We need the left front corner post of a floor-standing kitchen cabinet, 300 a year. Measure x from the cabinet's middle, y back from its front face, z from the floor.

The post stands between the base, whose lower edge is at z = 106 and floor at z = 136, and a tray whose underside is at z = 645. The base's front flange, 30 high, runs out to x = -516 in the front plane and must stay unbroken. The door's edge is at x = -497, and the door swings open until it rests on the post. The deck above has its inner side face at x = -548.5. A side panel, 1 thick with its outer face at x = -528, starts at y = 30.

Allow 500 N downward. The cabinet is hosed down, and the front face is in plain view.

The load is small, so the post is shaped by what it has to close. I fold it from 1.5 mm 304 sheet, cut by laser, as an open box 48.5 mm wide and 30 mm deep. It starts at x = -500, which leaves the door 3 mm, and ends at x = -548.5 in line with the deck's inner face.

The rear lip turns inward and stops at x = -529, 1 mm outside the panel's face, so the corner is closed but for a 1 mm slit, while the back stays open for welding. Hose water gets through that slit, so run a bead of silicone along it once the panel is on.

At the foot I cut away 16 × 30 mm of the inner corner, so the base's front flange runs through and the two faces meet flush. That is the weakest section: about 116 mm² of steel remains, and 500 N gives 4 MPa. The folded front corner also gives the open door a stiff edge to rest on.

CAD program (OpenSCAD, mm):

```openscad
// Left front post.

$fn = 96;

SHEET = 1.5;
HALF = 550;
// base's lower edge and top; tray's underside
UNDER = 106;
FLOOR = 136;
TRAY = 645;
INSIDE = HALF - SHEET;
FRAME = 527;  // the side panels lie on this
OPENING = 500;
POST_DEEP = 30;
BASE_FRONT = 516;

BEND = 2 * SHEET;  // outside radius of the folds
eps = 0.01;

// Outside of the folded sheet, with a square corner at its free edge.
module post_outline() {
    hull() {
        for (p = [[OPENING + BEND, BEND],
                  [INSIDE - BEND, BEND],
                  [INSIDE - BEND, POST_DEEP - BEND]])
            translate(p) circle(r = BEND);
        translate([OPENING, POST_DEEP - SHEET]) square(SHEET);
    }
}

module post_section() {
    difference() {
        post_outline();
        offset(delta = -SHEET) post_outline();
        // gap between the free edge and the return flange
        translate([OPENING + SHEET, POST_DEEP / 2])
            square([FRAME + 2 - OPENING - SHEET, POST_DEEP / 2 + eps]);
    }
}

module right_front_post() {
    difference() {
        translate([0, 0, UNDER])
            linear_extrude(height = TRAY - UNDER)
                post_section();
        // clearance for the base
        translate([OPENING - 1, -eps, UNDER - eps])
            cube([BASE_FRONT - OPENING + 1, POST_DEEP + 2 * eps, FLOOR - UNDER + eps]);
    }
}

mirror([1, 0, 0]) right_front_post();
```
